Design one coil of an ironless linear motor. Nine stand in a row in a cast epoxy blade that runs between two rows of magnets.
- Pitch along the row: 38 mm. Magnet pole pitch: 28.5 mm.
- The blade is 10 mm thick, and epoxy must cover both faces of the copper.
- Across the row, from the coil's centre: the magnets reach 32 mm each way, the blade ends at +38 mm, and the circuit board that takes both wire ends begins at −41 mm.
- A temperature sensor, 1.6 × 3 mm, must lie against copper inside some of the coils.
- 2 A continuous, 8 A peak.
- The coil must hold its shape until it is cast.
- 18 per machine, 216 a year.

Force comes from copper in the magnets' field, so the coil fills its room. It is a flat racetrack, 74 × 37 mm and 9 mm thick. That leaves 1 mm to the next coil, 1 mm to the blade's end, and 0.5 mm of epoxy over each face.

The eye is 47 × 10 mm, so the bundle is 13.5 mm wide all round, a section of 13.5 × 9 = 122 mm². The whole length of the eye lies under the magnets. Its 10 mm width leaves space for the temperature sensor beside the copper.

It is wound from bonding wire on a mandrel: the turns stick together, and the coil keeps its shape without a bobbin, which would take room from the copper. The eye's corners have a radius of 4.5 mm, which the wire can follow. Both wire ends leave at the middle of one short side and reach the board's edge. The wire is 0.8 mm thick, so an end that started in the eye could not cross a face of the coil under 0.5 mm of epoxy. Winding therefore starts at the middle of the wire, with two halves side by side, each 4.5 mm thick. They are wound outward from the eye in opposite directions, so that the current runs the same way round in both, and both ends finish on the outside.

CAD program (OpenSCAD, mm):

```openscad
// Table winding.

$fn = 96;

Y_WINDING = [74, 37, 9];
Y_EYE = [47, 10];
WINDING_ENDS = [[-41, -36], about(2)];

function about(size, middle = 0) = [middle - size / 2, middle + size / 2];

// A block between limits.
module block(x, y, z) {
    translate([x[0], y[0], z[0]])
        cube([x[1] - x[0], y[1] - y[0], z[1] - z[0]]);
}

module rounded_rectangle(size, r) {
    offset(r = r)
        square([size[0] - 2 * r, size[1] - 2 * r], center = true);
}

// A flat racetrack coil with its two ends led out to the board.
module winding(size, eye, ends) {
    eye_r = min(eye) / 2 - 0.5;

    linear_extrude(height = size[2])
        difference() {
            rounded_rectangle(size, eye_r + (size[0] - eye[0]) / 2);
            rounded_rectangle(eye, eye_r);
        }
    block(ends[0], ends[1], about(1, size[2] / 2));
}

winding(Y_WINDING, Y_EYE, WINDING_ENDS);
```
